We need 400 enclosures a year for a soldering head, to keep hands and spatter away from its belt, slide and motor. The head is built on an upright plate 102 mm wide and 10 mm thick; from the bottom of its front face, M3 threads for the enclosure lie in both side edges at 16 and 85 mm up, and M4 threads for outside feeder arms, clamped through the enclosure, at 164 and 196 mm, all 5 mm behind the face. The mechanism reaches 95 mm forward, a warm motor 57 mm square is centred 234 mm up and extends 73 mm back, and behind the plate everything below 146 mm must stay open for a bridge and cables. A separate sheet will close the top.

The enclosure wraps front and sides in one sheet, a U that slides over the plate from above. I cut it by laser from 1.2 mm DC01. It is 102 mm wide inside, so the sides lie against the plate's edges, and 266 mm high.

It reaches 101 mm ahead of the plate's face and 76 mm behind, past the motor. Below 152 mm the rear part of each side is cut away for the bridge and cables.

The two front corners are rolled to an 11 mm inside radius, so that hands meet no sharp corner. Three slots a side, 32 x 4 mm, let air in around the motor's lower edge. Steel lets the top sheet be welded in before powder coating. The cover's rims and vents are broken on the mill over a filler block.

The part in CadQuery (millimetres):

```python
"""Z cover, in the machine's coordinates: y runs to the rear and z up, and the bottom of the plate's front face lies at y = 476, z = 460."""

import cadquery as cq

CLEAR = {3: 3.4, 4: 4.5, 5: 5.5, 6: 6.6, 8: 9}
HEAD_HALF = 51
PLATE_Y = 476
PLATE_T = 10
PLATE_BACK = PLATE_Y + PLATE_T
COVER_FRONT, COVER_REAR, COVER_BOTTOM, COVER_STEP, COVER_TOP, COVER_T, COVER_R = 375, 552, 460, 612, 726, 1.2, 11
COVER_SCREW_Y, COVER_SCREW_Z = PLATE_Y + PLATE_T / 2, (476, 545)
WING_Z = 640
WING_SCREWS = (-16, 16)

half = HEAD_HALF + COVER_T

cover = (
    cq.Workplane("XY", origin=(0, COVER_FRONT, COVER_BOTTOM))
    .box(2 * half, COVER_REAR - COVER_FRONT, COVER_TOP - COVER_BOTTOM, centered=(True, False, False))
    .edges("|Z and <Y")
    .fillet(COVER_R + COVER_T)
    .faces("<Z or >Z or >Y")
    .shell(-COVER_T)
)

step = (
    cq.Workplane("XY", origin=(0, PLATE_BACK, COVER_BOTTOM - 10))
    .box(2 * half, COVER_REAR + 10 - PLATE_BACK, COVER_STEP - COVER_BOTTOM + 10, centered=(True, False, False))
    .edges("|X")
    .fillet(4)
)

slots = (
    cq.Workplane("YZ")
    .center(524, 655)
    .rarray(1, 14, 1, 3)
    .slot2D(32, 4)
    .extrude(half, both=True)
)

cover_holes = (
    cq.Workplane("YZ")
    .pushPoints([(COVER_SCREW_Y, z) for z in COVER_SCREW_Z])
    .circle(CLEAR[3] / 2)
    .extrude(half, both=True)
)

wing_holes = (
    cq.Workplane("YZ")
    .pushPoints([(COVER_SCREW_Y, WING_Z + z) for z in WING_SCREWS])
    .circle(CLEAR[4] / 2)
    .extrude(half, both=True)
)

result = cover.cut(step).cut(slots).cut(cover_holes).cut(wing_holes)
```
